This shaft rolls an underwater hand and also serves as the cylinder that works its jaws. Sixteen a year.

z = 0 is the housing's rear face; the front face is at 100.
- Bearings: 40 mm bore at z 9–16, held by a circlip; 45 mm bore at z 85–92.
- Lip seal for 50 mm: z 93–100.
- Housing bore 45.2 mm, with pressure seals for a 45 mm shaft at z 23, 52 and 79, and oil grooves at 32 and 72.
- Motor output: 14 mm hexagon, z 0–16.5.
- Jaw piston: 25 mm, from z 25. Its gland needs a 27 mm seat, M30 × 1.5 for 12 mm, and a face at z 113.
- Jaw head: four M6 in that face, at ±21 and ±18.

Loads: 44 N m, 210 bar, and 30 kg held 230 mm ahead of the front bearing. The front face meets sea water.

One piece of stainless 316, turned and reamed, serves as shaft and cylinder, so there is no joint between them to seal.

Outside, it steps up from 40 to 45 to 50 mm toward the front, so bearings and seals slide on in order. A short cone from 43 to 44.95 mm spreads the pressure seals as the shaft enters. Oil passes from the housing's grooves through two 3.4 mm cross holes, countersunk so that their edges do not cut those seals.

Inside, the wall is thinnest at the 27 mm seat, 9 mm. At 210 bar its hoop stress is about 45 MPa. A 5 mm web separates the cylinder's floor from the motor's hexagon socket, which keeps the two oils apart.

The front flange is 70 mm across and 12.5 mm thick, for the four M6 threads. It stands 0.5 mm off the housing and turns freely.

The M6 holes are blind, drilled 10.5 mm deep and tapped for 8 mm. Right through the flange, their threads would reach 0.3 mm inside the lip seal's 50 mm land, and a tap that comes out behind would score it. The jaw head is 18 mm thick there, and its designer is asked for M6 × 25 screws, which engage 7 mm; M6 × 30 would need 12 mm, and jam before they clamp.

The part in CadQuery (millimetres):

```python
"""Wrist shaft."""

import math
import cadquery as cq

CLEAR = {3: 3.4}
LEAD_IN = 0.5
BORE = 25
GLAND_THREAD = 30
GLAND_SEAT = 2
WRIST_START, WRIST_END, WRIST_SHAFT, WRIST_FLANGE = 150, 250, 45, 263  # the housing's rear and front faces, the shaft's diameter, the gland's face
WRIST_PORTS = (182, 222)
WRIST_JOURNAL = 40
WRIST_LIP = (50, 62, 7)
JAW_FLOOR = 175
CIRCLIP = {40: 37.5}  # DIN 471: groove
WRIST_BEARINGS, WRIST_SHAFT_START = (WRIST_START + 9, WRIST_END - 15), WRIST_START + 3


def make_wrist_shaft():
    """Also the jaw's cylinder. A cone leads it through the seals, and its cross holes are countersunk so as not to cut them.
    z runs from the hand's pivot: the housing's rear face is at 150."""
    start, (rear, front), journal = WRIST_SHAFT_START, WRIST_BEARINGS, (WRIST_JOURNAL + 0.01) / 2
    groove, shaft, lip, flange = CIRCLIP[WRIST_JOURNAL] / 2, WRIST_SHAFT / 2, WRIST_LIP[0] / 2, 35
    outside = [
        (journal - LEAD_IN, start),
        (journal, start + LEAD_IN),
        (journal, rear - 1.85),
        (groove, rear - 1.85),
        (groove, rear),
        (journal, rear),
        (journal, rear + 7.2),
        (shaft - 1, rear + 7.2),
        (shaft - 0.025, rear + 11),
        (shaft - 0.025, front - 0.5),
        (shaft + 0.005, front),
        (shaft + 0.005, front + 7),
        (lip - 0.7, front + 7),
        (lip, front + 9),
        (lip, WRIST_END + 0.5),
        (flange - LEAD_IN, WRIST_END + 0.5),
        (flange, WRIST_END + 0.5 + LEAD_IN),
        (flange, WRIST_FLANGE - LEAD_IN),
        (flange - LEAD_IN, WRIST_FLANGE),
    ]

    # The small bore is reamed, short of its floor.
    # The front port opens into the gland's wider seat, and a taper beyond it leads the piston's seal in.
    bore, seat, screw = BORE / 2, (BORE + GLAND_SEAT) / 2, GLAND_THREAD / 2
    port, mouth = WRIST_PORTS[1], WRIST_FLANGE
    inside = [
        (7 + LEAD_IN, start),
        (7, start + LEAD_IN),
        (7, start + 17),
        (0, start + 17),
        (0, JAW_FLOOR),
        (bore - 0.15, JAW_FLOOR),
        (bore - 0.15, JAW_FLOOR + 1),
        (bore, JAW_FLOOR + 1),
        (bore, port - 6.3),
        (seat, port - 4),
        (seat, mouth - 17),
        (seat + 0.75, mouth - 15),
        (screw + 0.2, mouth - 15),
        (screw + 0.2, mouth - 12),
        (screw, mouth - 12),
        (screw, mouth - LEAD_IN),
        (screw + LEAD_IN, mouth),
    ]

    hexagon = cq.Workplane("XY", origin=(0, 0, start)).polygon(6, 2 * 14 / math.sqrt(3)).extrude(14)
    part = (
        cq.Workplane("XZ")
        .polyline(outside + inside[::-1])
        .close()
        .revolve(360, (0, 0, 0), (0, 1, 0))
        .cut(hexagon)
    )

    # Countersunk holes, sized as for ISO 10642 screws; here they carry oil.
    part = (
        part.copyWorkplane(cq.Workplane("YZ", origin=(WRIST_SHAFT / 2, 0, 0)))
        .pushPoints([(0, z) for z in WRIST_PORTS])
        .cskHole(CLEAR[3], 2 * 1.12 * 3, 90, depth=13)
    )

    # M6, blind: a tap that came out behind would score the lip seal's land
    return (
        part.copyWorkplane(cq.Workplane("XY", origin=(0, 0, WRIST_FLANGE)))
        .rarray(42, 36, 2, 2)
        .cboreHole(5, 6, 8, depth=10.5)
    )


result = make_wrist_shaft()
```
